In a robot arm's joint, this part joins the gear's turning output to the next link. Datum: the gear's output face, z pointing to the next link.

- Gear: output ring 85 mm across, 16 M4 threads on a 77 mm circle.
- Next link: its end face at z = 8, with a 100 mm bore, 12.5 mm deep. Its wall has eight radial holes for M4 countersunk screws and two 5 mm pin holes, all 6 mm behind that face. The pin holes lie opposite each other, each midway between two screws. Their spring pins are 14 mm long and end 44.75 mm from the axis.
- A lip seal in the housing runs on a diameter of 104 mm, between the gear and the next link.
- A cable tube is pressed in on the axis, 17 mm at its end.
- A coil of thin cable, 40 mm across, needs 10 mm of depth beyond z = 8.
- Load: 180 N m of torque at peak, both ways, and as much in bending.
- 120 a year.

Everything here is round and must run true to one axis, so the part is turned from both ends and then drilled.

An 8 mm disc takes the sixteen gear screws. A lip 2 mm deep round the gear's 85 mm ring centres it. With 4.5 kN a screw and a friction of 0.15, the joint holds 16 x 4,500 x 0.15 x 0.0385 = 416 N m, over twice the peak.

The collar is 104 mm across for the seal, and hard anodised so that the lip doesn't wear it. Its step seats the next link.

The spigot is 99.94 mm across and 12 mm long. Its pocket is 86 mm wide, so the screw heads, which reach out to 84 mm, and the cable coil both fit. That leaves a 7 mm wall for eight M4 threads and two pin holes.

The pins carry the torque: 180 / 0.05 / 2 = 1,800 N each. They reach 5.2 mm into the wall, which makes 1,800 / (5 x 5.2) = 69 MPa on the hole. Bending puts up to 4 x 180 / (8 x 0.1) = 900 N on a radial screw, so the piece is 7075, whose threads hold better than softer grades'.

The part in CadQuery (millimetres):

```python
"""Large output flange. Screwed to the gear's output ring; its spigot enters the next link.

Here the gear's output face, the brief's datum, is at z = -60, and the next link lies toward -z.
"""

import cadquery as cq

CLEAR = {2.5: 2.9, 3: 3.4, 4: 4.5, 5: 5.5, 6: 6.6, 8: 9}
LEAD_IN = 0.5
WIDE_SLIP = 0.06  # play of a spigot over 80 across, taken off the shaft

out = 67  # to the barrel's output end
spigot = 100 - WIDE_SLIP
spigot_len = 12
collar = 104
collar_len = 8
pocket = 86
radial_at = 6
screw = 4
screws = 8
pin = 5  # two radial coiled spring pins clock each link and carry its torque; they take up the scatter of drilled holes
ring = 85
ring_pcd = 77
ring_holes = 16
tube = 18
RING_START = 11.25

face = -out - 1  # where the next link seats
gear_z = face + collar_len
end = face - spigot_len
top = gear_z + 2

part = (
    cq.Workplane("XZ")
    .polyline([
        (pocket / 2, end),
        (spigot / 2, end),
        (spigot / 2, face),
        (collar / 2, face),
        (collar / 2, top),
        (ring / 2, top),
        (ring / 2, gear_z),
        ((tube - 1) / 2, gear_z),
        ((tube - 1) / 2, face),
        (pocket / 2, face),
    ])
    .close()
    .revolve(360, (0, 0, 0), (0, 1, 0))
)
part = part.faces("<Z").edges().chamfer(LEAD_IN)
part = part.faces(">Z").edges(cq.selectors.RadiusNthSelector(1)).chamfer(1)
part = part.faces(">Z").edges(cq.selectors.RadiusNthSelector(0)).chamfer(LEAD_IN)
part = part.edges(cq.selectors.RadiusNthSelector(0)).edges(">Z").chamfer(0.3)

# Screw holes to the gear's output ring
part = part.cut(
    cq.Workplane("XY", origin=(0, 0, gear_z))
    .polarArray(ring_pcd / 2, RING_START, 360, ring_holes)
    .circle(CLEAR[screw] / 2)
    .extrude(-collar_len)
)

# The radial holes in the spigot: threads for the next link's screws, and two pin holes
radial_z = face - radial_at
screw_hole = cq.Workplane("YZ", origin=(0, 0, radial_z)).circle(screw / 2).extrude(collar / 2)
for k in range(screws):
    part = part.cut(screw_hole.rotate((0, 0, 0), (0, 0, 1), 360 * (k + 0.5) / screws))
part = part.cut(
    cq.Workplane("XZ", origin=(0, 0, radial_z)).circle(pin / 2).extrude(collar / 2, both=True)
)

result = part
```
